- Closes the gearing under a front rotor of a small drone, and carries that corner on the ground.
- Datum: rotor axis at the arm's flat underside; "inboard" is toward the body.
- The floor is 11.5 mm below.
- A gear wheel 15.7 mm across on the axis, and a pinion 4.7 across at 9.45 inboard, both hang up to 1.8 below the datum.
- The arm has two 1.1 mm screw bores, 14.8 inboard and 4.9 to each side.
- A wire channel up to 5.8 wide is open in the arm's underside, from the gears to 32 inboard.
- The round pod has a 10.5 radius. A removable clip lies round it, 1.8 thick and 0.1 above the datum, and this part must keep it from slipping down.
- A hard landing puts 4.4 N on the ground contact, from any direction.
- Carpet hair must stay out of the gears, and be seen if it gets in.
- 200,000 a year.

Seeing the gears and taking a landing both point to clear PC, moulded in one piece with its foot.

A plate 1.15 mm thick lies on the arm. Its 11.5 mm radius stands 1 mm beyond the pod and forms the ledge under the clip. A cup 3.3 mm deep surrounds the gears, with about 0.8 mm round the wheel, 0.45 mm round the pinion and 0.35 mm beneath them.

The plate runs on to 33 mm inboard, at least 9.2 mm wide, to keep carpet hair out of the wire channel, which leads to the pinion. It lies on the arm all round the opening, by 1 mm at the end and over 1.5 mm at each side. A plate that ended just behind the screws, 22.2 mm inboard, would leave the last 9.8 mm of the channel open.

The foot stands 16.5 mm inboard, outside the cup and close to the two screws, so its load reaches the arm by a short way. It tapers from 6.0 x 2.6 mm to 4.8 x 2.0 mm at the floor. A sideways 4.4 N at 10.35 mm bends its root by 46 N mm, or about 7 MPa. The plate beside the screw holes is weaker, with some 10.4 mm of width left, and sees about 20 MPa. PC takes roughly 60.

The part in FreeCAD (millimetres):

```python
"""Front gear cover."""

import math
import FreeCAD as App
import Part
from FreeCAD import Vector

SIDES = (1, -1)
PLAY = 0.2  # running clearance of mouldings
SMALL_CLEAR = 1.6
SHELF = 11.3
FRONT_PIVOT = (16, -35, SHELF + PLAY)
BEAM_HALF, POD_R, POD_FLANGE = 4.6, 10.5, 11.5
EAR = (-14.8, 4.9)
MODULE = 0.4
PINION_TEETH = 9
GEAR_TEETH = 38
BACKLASH = 0.05
MOTOR_X = -(MODULE * (PINION_TEETH + GEAR_TEETH) / 2 + BACKLASH)
COVER_DEPTH, COVER_WALL = 3.3, 1.15
PLATE_END = -33.0  # the front plate closes the arm's wire channel, which is open to -32
FOOT_X, LEG_WIDTH, LEG_TIP, LEG_THICK = -16.5, 6.0, 4.8, 2.6


def belt(circles, z=0.0, inset=0.0):
    """The wire of a belt laid round circles, at height z."""
    rings = [(Vector(x, y, z), r - inset) for x, y, r in circles]
    pairs = list(zip(rings, rings[1:] + rings[:1]))
    normals = [math.atan2((b - a).y, (b - a).x) - math.acos((r - s) / (b - a).Length) for (a, r), (b, s) in pairs]

    def spot(centre, r, angle):
        return centre + Vector(r * math.cos(angle), r * math.sin(angle), 0)

    edges = []
    for ((a, r), (b, s)), before, after in zip(pairs, normals[-1:] + normals, normals):
        turn = (after - before) % math.tau - (math.tau if r < 0 else 0)
        edges.append(Part.Arc(spot(a, r, before), spot(a, r, before + turn / 2), spot(a, r, after)).toShape())
        edges.append(Part.LineSegment(spot(a, r, after), spot(b, s, after)).toShape())
    return Part.Wire(edges)


def both_flanks(half):
    """An outline from its half at +y."""
    return half + [(x, -y, r) for x, y, r in reversed(half) if y]


def oblong(x0, x1, y0, y1, r):
    return [(x1 - r, y0 + r, r), (x1 - r, y1 - r, r), (x0 + r, y1 - r, r), (x0 + r, y0 + r, r)]


def walls(circles, *levels):
    """Lofts an outline through levels (z, inset)."""
    return Part.makeLoft([belt(circles, z, inset) for z, inset in levels], True, True)


EARS = [(EAR[0], side * EAR[1]) for side in SIDES]
CUP = [(0, 0, POD_R - 0.4), (MOTOR_X, 0, 4.2)]

plate = walls(
    both_flanks([(0, 0, POD_FLANGE), (*EAR, 1.9), (-19, BEAM_HALF + 2.2, -2), (PLATE_END + 1, BEAM_HALF - 1, 1)]),
    (-COVER_WALL, 0.02),
    (0, 0),
)
cup = walls(CUP, (-COVER_WALL, 0), (0.8 - COVER_DEPTH, 0.25), (-COVER_DEPTH, 0.9))
cover = plate.fuse(cup).removeSplitter()

ends = ((-COVER_WALL, LEG_WIDTH, LEG_THICK), (-FRONT_PIVOT[2], LEG_TIP, LEG_THICK - 0.6))
leg = Part.makeLoft(
    [belt(oblong(FOOT_X - thick / 2, FOOT_X + thick / 2, -wide / 2, wide / 2, 0.8), z) for z, wide, thick in ends],
    True,
    True,
)
cover = cover.fuse(leg).removeSplitter()

cover = cover.cut(walls(CUP, (0, COVER_WALL), (COVER_WALL - COVER_DEPTH, 1.45)))
for x, y in EARS:
    cover = cover.cut(Part.makeCylinder(SMALL_CLEAR / 2, COVER_WALL, Vector(x, y, -COVER_WALL)))

result = cover.removeSplitter()
Part.show(result)
```
